Outline and drilling are wanted for the board that shares out a spraying drone's battery current: 470 A at most. Eight motors take up to 59 A each, and three small loads a few amperes each.

Measure from the board's centre, y to the rear. It stands on four M3 standoffs at (±66, ±16). Two copper bars, 16 mm wide, come in from the rear at x = ±13, each with M5 bolts at y = 22 and 54. Motor leads leave in pairs along the four diagonals. Their sockets measure 15.6 × 8.2 mm, with pins 7.2 mm apart that need 4.5 mm holes. The small sockets measure 10.2 × 5.2 mm, with pins 5 mm apart in 1.8 mm holes. Plugs are pulled by hand from above. The enclosure is free to 110 mm from the centre. It is damp in there. 200 a year.

The leads decide the layout. Each pair of motor sockets sits 62 mm out on its diagonal, 11 mm to either side of it, so no motor lead crosses the board. Sockets 22 mm apart leave 6.4 mm between their bodies for pulling a plug.

The bars take the rear middle, so the three small sockets go to the front edge, at y = −64 and 22 mm apart.

That fills a 150 mm square except for its corners. I cut 22 mm off each, which brings the farthest point from 106 to 92 mm and leaves 18 mm to the enclosure.

The board is FR4, 2 mm thick, etched and drilled by a board maker. The bar bolts pass 5.3 mm holes, so bar and board are clamped together at two points per pole. The standoff holes are 3.2 mm. Varnish protects the finished board from damp.

CAD program (OpenSCAD, mm):

```openscad
// Distribution board.

$fn = 96;

function four(x, y) = [[x, y], [-x, y], [-x, -y], [x, -y]];

CORNERS = [-45, 45, 135, 225];
BOARD_W = 150;
BOARD_CUT = 22;
BOARD_SCREWS = four(66, 16);
MOTOR_SOCKETS = [for (side = [-1, 1]) [62, 11 * side]];  // along and across each diagonal
SMALL_SOCKETS = [[-22, -64], [0, -64], [22, -64]];
BUS_X = 13;
BUS_BOLTS = [22, 54];
FEED_HOLE = 5.3;
POWER_BOARD_T = 2;
FEED_PADS = [for (x = [-BUS_X, BUS_X], y = BUS_BOLTS) [x, y]];
// pitch and size of the holes that these plugs take
XT60 = [7.2, 4.5];
XT30 = [5, 1.8];

module board_plan() {
    a = BOARD_W / 2;
    b = BOARD_W / 2 - BOARD_CUT;
    polygon([[b, -a], [a, -b], [a, b], [b, a],
             [-b, a], [-a, b], [-a, -b], [-b, -a]]);
}

module socket_holes(plug) {
    for (side = [-1, 1])
        translate([side * plug[0] / 2, 0])
            circle(d = plug[1]);
}

module distribution_board() {
    linear_extrude(POWER_BOARD_T)
        difference() {
            board_plan();
            for (p = BOARD_SCREWS)
                translate(p) circle(1.6);
            for (p = FEED_PADS)
                translate(p) circle(d = FEED_HOLE);
            for (a = CORNERS, p = MOTOR_SOCKETS)
                rotate(a) translate(p) rotate(90) socket_holes(XT60);
            for (p = SMALL_SOCKETS)
                translate(p) socket_holes(XT30);
        }
}

distribution_board();
```
